- Roofs the engine bay of a tracked mower between a tubular hoop in front and a bracket behind.
- Datum: the hoop's rear face on the centre line, at the level of the bracket's top; x forward, y left, z up.
- Hoop: M6 threads at y = ±200, z = 86. Its underside is 58 mm above the datum.
- Bracket: M6 threads at x = -360, y = ±22, z = 0.
- The engine's air pipe, 60 mm across, rises at x = -52, y = -80. It can move 10 mm any way.
- The side doors' upper edges leave 528 mm between them.
- Rain, branches, engine heat and vibration. It comes off for service with a hand tool.
- 150 a year.

Four screws at two levels and a moving pipe decide this cover. It is one piece of 2 mm S235, laser-cut, folded once and painted.

The sheet is 518 mm wide, 5 mm short of the doors on each side, and reaches 19 mm behind the bracket's screws. At the front a full flange up to the hoop would be mostly useless steel, so only two tabs stand up. Each is 32 mm wide and 100 high, with a 6.6 mm hole at the hoop's thread.

The pipe gets a 90 mm opening: 15 mm all round, against 10 mm of movement. A round hole of that size would just break through the front edge, which is cut back 8 mm between the tabs. I therefore run it out as an open slot, with no thin strip to crack.

CAD program (CadQuery, mm):

```python
"""Top cover. The brief's datum lies at x = 82, y = 0, z = 1182 here; the axes point the same way."""

import cadquery as cq

CLEAR = {3: 3.4, 5: 5.5, 6: 6.6, 8: 9, 10: 11, 12: 13.5, 14: 15.5, 16: 17.5}  # clearance holes
ENGINE_ROOM = 10  # how far the air pipe can move; the opening leaves half as much again all round
INTAKE = (30, -80)
INTAKE_D = 60
HOOP_X = 117
HOOP_WIDE = 70
SKIN_T = 2
ROOF_HALF = 261
ROOF_Z = 1182
TOP_COVER_REAR = -297
TOP_COVER_BOLTS = [(-278, -22), (-278, 22)]
TAB_Y = 200
TAB_Z = 1268
BEND_R = 3  # inside radius

front = HOOP_X - HOOP_WIDE / 2
bend = BEND_R + SKIN_T

cover = (
    cq.Workplane("XZ")
    .moveTo(TOP_COVER_REAR, ROOF_Z)
    .lineTo(front - bend, ROOF_Z)
    .tangentArcPoint((front, ROOF_Z + bend), relative=False)
    .lineTo(front, TAB_Z + 14)
    .lineTo(front - SKIN_T, TAB_Z + 14)
    .lineTo(front - SKIN_T, ROOF_Z + bend)
    .tangentArcPoint((front - bend, ROOF_Z + SKIN_T), relative=False)
    .lineTo(TOP_COVER_REAR, ROOF_Z + SKIN_T)
    .close()
    .extrude(ROOF_HALF - 2, both=True)
)

for y0, y1 in ((-300, -TAB_Y - 16), (16 - TAB_Y, TAB_Y - 16), (TAB_Y + 16, 300)):  # two tabs stay, for the hoop
    cover = cover.cut(
        cq.Workplane("XY")
        .box(13, y1 - y0, TAB_Z - ROOF_Z + 25, centered=False)
        .translate((front - 8, y0, ROOF_Z - 5))
    )

opening = INTAKE_D + 3 * ENGINE_ROOM
slot_end = front + 20
cover = cover.cut(
    cq.Workplane("XY", origin=((INTAKE[0] + slot_end) / 2, INTAKE[1], ROOF_Z))
    .slot2D(slot_end - INTAKE[0] + opening, opening)
    .extrude(5, both=True)
)

cover = cover.cut(
    cq.Workplane("YZ", origin=(front, 0, 0))
    .pushPoints([(-TAB_Y, TAB_Z), (TAB_Y, TAB_Z)])
    .circle(CLEAR[6] / 2)
    .extrude(5, both=True)
)
cover = cover.cut(
    cq.Workplane("XY", origin=(0, 0, ROOF_Z))
    .pushPoints(TOP_COVER_BOLTS)
    .circle(CLEAR[6] / 2)
    .extrude(5, both=True)
)

result = cover
```
